- 600 a year, two in each actuator, both on the 12 mm journal of a ball screw that turns at 2,400 rpm.
- Datum: the outer face of the bearing pair's inner ring. That ring is 12 mm in the bore and 18.3 outside.
- Front place: between the inner ring and the screw's 16 mm shoulder, which can be cut anywhere up to 8 mm from the datum. A nitrile lip seal for an 18 mm shaft sits from 1 to 4 mm and must run true. The bore round the part is 19 mm.
- Rear place: between the other inner ring and an M12 locknut with an 18 mm face, again with up to 8 mm of room.
- Load: the locknut clamps with about 6 kN, and the screw adds 4 kN of thrust.
- Grease on one side of the seal, dry air on the other.

One ring has to be a stiff distance piece and a seal's running surface at once. The seal decides the finish: a rubber lip at 2.3 m/s wears a groove into soft steel, so the ring is C45, turned, hardened to 50 HRC and ground outside.

The bore is ground to 12.02 mm. That little play on the journal keeps the outside running true under the lip. Both faces are ground as well, because any tilt between them would bend the screw as the locknut is tightened.

A length of 6 mm carries the lip's 1 to 4 mm band with 2 mm to spare. With 0.3 mm chamfers, the screw's shoulder bears on about 76 mm², so 10 kN gives some 130 MPa, which hardened C45 takes easily. The rear place needs no seal surface, but the same ring fits there.

The model, in build123d:

```python
"""Bearing spacer. Hardened and ground, and centred on the journal by its bore: the shaft seal runs on the front one."""

from build123d import *

EDGE = 0.3
BEARING_BORE = 12
SPACER_D, SPACER_L = 18, 6
BASE = (Align.CENTER, Align.CENTER, Align.MIN)


def make_washer(d, bore, thickness):
    with BuildPart() as washer:
        Cylinder(d / 2, thickness, align=BASE)
        Hole(bore / 2)
    return washer.part


SPACER_BORE = BEARING_BORE + 0.02

with BuildPart() as spacer:
    add(make_washer(SPACER_D, SPACER_BORE, SPACER_L))
    chamfer(spacer.edges().filter_by(GeomType.CIRCLE), EDGE)

result = spacer.part
```
